The joint between liner and cylinder head on our small glow engine needs a gasket. The liner's flange is 23.9 mm across, with a bore of 17.99 mm. The head's flat face comes down on it, and a 17.95 mm spigot reaches into the bore. Six M2.5 screws on a 14 mm radius pull the head down, in 2.7 mm holes. Gas reaches 40 bar, and the joint runs near 180 C in methanol and oil. Piston and head are only 0.5 mm apart at the top of the stroke, so the thickness must not vary or creep. 4,000 a year, plus spares.

Heat and the 0.5 mm gap above the piston rule out fibre, which would settle. Soft aluminium, 1050-H14, beds into the turned faces and then holds its thickness. It also carries heat from the liner to the head.

It is a plain ring, 0.2 mm thick. The 18.1 mm bore clears the spigot and stays back from the liner's edge, so no lip hangs in the flame. The 24 mm outside covers the flange and ends inside the screw holes, which begin 12.65 mm from the axis. That leaves a seat of about 190 mm2. The gas lifts the head with about 1,030 N, which takes only 5.4 MPa off the seat's pressure.

A compound die blanks both edges in one stroke, so they stay concentric.

The model, in CadQuery:

```python
"""Head gasket."""

import cadquery as cq

BORE = 18
FLANGE_D = 24
HEAD_GASKET = 0.2
HEAD_GASKET_BORE = BORE + 0.1

result = (
    cq.Workplane("XY")
    .circle(FLANGE_D / 2)
    .circle(HEAD_GASKET_BORE / 2)
    .extrude(HEAD_GASKET)
)
```
